A pool robot's pump blows 20 m³/h upward through a round duct. This part covers the outlet and also holds the robot's top cover down. Heights are from the cover's flat seat.

- Seat: a ring from 97 to 109 mm diameter, at the bottom of a recess that widens upward.
- Duct: 90 mm outside, ending at 8.5 mm. Four equally spaced lugs reach 47.6 mm from the axis; each is 17 mm wide, with its underside at 4 mm. A stop stands 9.6 mm to one side of each lug's middle, and two small ridges under the lugs reach 45.8 mm from the axis.
- Propeller: 80 mm across, its hub's top 13.5 mm and its blades' top 18 mm below the seat. A hand must not reach it.
- Wet fingers must fit and remove the part without tools.
- For emptying, the robot lies on its back and puts 93 N on this part.
- Chlorinated water and sun; 6,000 a year.

The four duct lugs suggest a bayonet. Four lugs on the cap, 8 mm wide with their tops at 4 mm, turn under them until they meet the stops. They spring over the two ridges by 0.4 mm, which keeps the cap from working loose.

UV-stabilised ABS, injection moulded, gives lugs, vanes and rim in one piece. Openings above the lugs let mould pins reach them from the top, so the tool needs no slides.

The rim's foot, from 97.6 to 105.2 mm diameter, bears on the cover's seat. Sixteen curved vanes, 6.5 mm high and about 2 mm thick, let the jet out and keep a hand away. Four rings, just under 2 mm thick and 42, 56, 70 and 84 mm in outside diameter, tie them together and keep fingers out. The vanes dish down toward the hub and end 1 mm below the rim's top, so the rim carries the 93 N when the robot lies on its back.

The 70 mm ring alone wouldn't guard the propeller. The gaps between the vanes would be about 12 mm wide outside the ring and nearly 9 mm inside it, and a finger that reaches about 34 mm below the vanes' top edge would meet the blades. The four rings leave gaps of at most 5.5 mm over the propeller, too narrow for a child's finger. At the openings above the lugs the outermost gap is about 7 mm wide, but it lies over the duct's end, and only 5 mm stays open between that and the 84 mm ring.

The rim is 23.5 mm high. Its 48 small ribs and two raised lands give wet fingers a hold.

The part in build123d (millimetres):

```python
"""Outlet cap."""

import math
from functools import cache
from build123d import *

DRAFT, SHUT_OFF = 1, 3.5  # on walls; where the halves of a mould shut on each other
CAP_SEAT_Z = 225.5
CAP_D, CAP_TOP_D, CAP_H, CAP_VANES, CAP_FLUTES = 106, 101, 23.5, 16, 60
CAP_GRIP = 36
LUG_Z = 229.5
LUGS = 4


def slope(height, draft=DRAFT):
    return abs(height) * math.tan(math.radians(draft))


def peg(d, z0, z1, at=(0, 0), on=Plane.XY, draft=DRAFT):
    """A round that is d across at z0 and narrows toward z1; a negative draft widens it."""
    base = Plane(on.from_local_coords((*at, z0)), x_dir=on.x_dir, z_dir=on.z_dir * math.copysign(1, z1 - z0))
    if not draft:
        return Solid.make_cylinder(d / 2, abs(z1 - z0), base)
    return Solid.make_cone(d / 2, d / 2 - slope(z1 - z0, draft), abs(z1 - z0), base)


def raised(face, z0, z1, on=Plane.XY, draft=DRAFT):
    """A face of the XY plane, laid at z0 and drawn to z1 with its draft."""
    face = on * face.moved(Location((0, 0, z0)))
    way = on.z_dir * (z1 - z0)
    face = face if face.normal_at().dot(way) > 0 else -face
    return Solid.extrude_taper(face, way, draft) if draft else Solid.extrude(face, way)


def oblong(w, l, r=0, at=(0, 0)):
    face = Face.make_rect(w, l)
    return (face.fillet_2d(r, face.vertices()) if r else face).moved(Location(at))


def pad(w, l, z0, z1, at=(0, 0), r=0, on=Plane.XY, draft=DRAFT):
    """A block with round corners, w by l at z0, that narrows toward z1."""
    return raised(oblong(w, l, r, at), z0, z1, on, draft)


def polygon(points):
    """A third number in a point rounds that corner."""
    face = Face(Wire.make_polygon([(x, y, 0) for x, y, *_ in points]))
    for x, y, r in (p for p in points if len(p) > 2):
        face = face.fillet_2d(r, [face.vertices().sort_by_distance((x, y, 0))[0]])
    return face


def turned(points, on=Plane.XY):
    """A profile of (radius, height) turned about the plane's normal."""
    return on * Solid.revolve(Plane.XZ * polygon(points), 360, Axis.Z)


def around(shape, count, start=0):
    return [shape.rotate(Axis.Z, start + k * 360 / count) for k in range(count)]


CAP_DISH = [(9, 12.5), (22, 14), (36, 18), (47.3, CAP_H - 1)]  # the vanes' top edge: radius, height
CAP_VANE_H = 6.5
CAP_RINGS = [(21, 11), (28, 13), (35, 15), (42, 17.5)]  # outside radius, top; they keep fingers from the propeller


def cap_lug_pins():
    """The room over each bayonet lug, which is reached between two vanes."""
    lug = LUG_Z - CAP_SEAT_Z
    return around(pad(8, 9, lug, CAP_H + 1, (49.2, 0), draft=-SHUT_OFF) & pad(10, 20, CAP_H + 1, lug, (44, 0), draft=0.6), LUGS)


@cache
def make_outlet_cap():
    waist = CAP_DISH[-1][1] - CAP_VANE_H
    with BuildPart() as cap:
        with BuildSketch(mode=Mode.PRIVATE) as vane:
            with BuildLine():
                ThreePointArc((6, -0.8), (29, 0.6), (47, 11.5))
                Line((47, 11.5), (45.9, 13.3))
                ThreePointArc((45.9, 13.3), (28.4, 2.6), (6, 1.3))
                Line((6, 1.3), (6, -0.8))
            make_face()
        add(around(raised(vane.face(), 4, CAP_H, draft=0.8), CAP_VANES, -3))
        add([turned([(r - 2.2, top - 11), (r, top - 11), (r - 0.3, top), (r - 1.9, top)]) for r, top in CAP_RINGS])
        add(turned([(4, CAP_DISH[0][1]), *CAP_DISH, (50, CAP_H - 1), (50, waist), *[(r, z - CAP_VANE_H) for r, z in CAP_DISH[::-1]], (4, CAP_DISH[0][1] - CAP_VANE_H)]), mode=Mode.INTERSECT)
        add(turned([(0, 13.5), (8.5, 13.5), (9.5, 12), (9.8, 6), (0, 6)]))
        add(peg(14.5, 6, 11), mode=Mode.SUBTRACT)
        add(turned([(48.8, 0), (CAP_D / 2 - 0.4, 0), (CAP_TOP_D / 2, CAP_H - 2), (CAP_TOP_D / 2 - 1, CAP_H), (47.7, CAP_H), (47.3, waist), (48.3, waist - 3)]))
        flute = Solid.make_loft([Wire.make_circle(r, Plane((x, 0, z))) for r, x, z in ((1.3, CAP_D / 2 - 0.9, 0), (1.1, CAP_TOP_D / 2 - 0.4, CAP_H - 3))], True)
        turns = [(k + 0.5) * 360 / CAP_FLUTES for k in range(CAP_FLUTES)]
        add([flute.rotate(Axis.Z, a) for a in turns if abs(a % 180 - 90) > CAP_GRIP / 2])
        land = Face(Wire.make_polygon([(CAP_D / 2 - 1.5, 0, 0), (CAP_D / 2 + 0.8, 0, 0), (CAP_D / 2 + 0.78, 0, 2), (CAP_TOP_D / 2 + 1, 0, CAP_H - 3), (CAP_TOP_D / 2 - 1, 0, CAP_H - 3)]))
        add(around(Solid.revolve(land, CAP_GRIP - 4, Axis.Z), 2, 92 - CAP_GRIP / 2))
        add(around(pad(4, 8, LUG_Z - CAP_SEAT_Z, 0, (47.4, 0), draft=2), LUGS))  # bayonet lugs
        add(cap_lug_pins(), mode=Mode.SUBTRACT)
    return cap.part


result = make_outlet_cap()
```
